A vertical screw raises the router in a router table. At its foot it needs a bearing that steadies it sideways and carries its thrust.

- Fits a hole of 8.00 mm in an aluminium plate 8 mm thick, and must stay there without fasteners.
- The screw's foot is a stainless journal of 5.94 mm, passing right through.
- A stainless wheel on the screw turns on top of the bearing. Its underside is flat from 8 mm diameter outward and must run 1 mm above the plate.
- The plate's large router bore comes within 6 mm of the screw's axis; the bearing must not reach into it.
- Thrust 30 N, turned by hand, in wood dust with occasional oil.
- One per table, 1,500 a year.

Phosphor bronze runs well against a stainless journal and wheel at hand speed. The bush is turned and reamed from bar in one chucking.

Its shank is 8.04 mm across, a 0.04 mm press fit in the plate, with a 0.4 mm chamfer to start it. At 7 mm long it stays 1 mm inside the far face. The bore is reamed to 6 mm and closes by about 0.02 mm as the bush is pressed in, which leaves the journal about 0.04 mm of clearance.

The collar is 1 mm thick, which sets the wheel's height, and 11.5 mm across, so its 5.75 mm radius stops short of the router bore. The wheel bears on the ring between 8 and 11.5 mm, about 54 mm². That puts 30 / 54 = 0.6 MPa on the bronze, a light load for occasional turning.

The part in FreeCAD (millimetres):

```python
"""Foot bush, drawn upside down: the plate's top is at z = 0, the shank rises and the collar lies below."""

import FreeCAD as App
import Part
from FreeCAD import Vector

EDGE = 0.4  # edge break
PRESS = 0.04
FOOT_D, FOOT_SEAT_D, FOOT_BUSH_L, THRUST_D, THRUST_T = 6, 8, 7, 11.5, 1
bore = FOOT_D
seat = FOOT_SEAT_D
length = FOOT_BUSH_L
collar_d = THRUST_D
collar_t = THRUST_T

shank = Part.makeCylinder((seat + PRESS) / 2, length)
top_edges = [e for e in shank.Edges if e.CenterOfMass.z > length - EDGE]
shank = shank.makeChamfer(EDGE, top_edges)

base = Vector(0, 0, -collar_t)
collar = Part.makeCylinder(collar_d / 2, collar_t, base)
hole = Part.makeCylinder(bore / 2, collar_t + length, base)
sleeve = shank.fuse(collar).cut(hole).removeSplitter()

result = sleeve
Part.show(result)
```
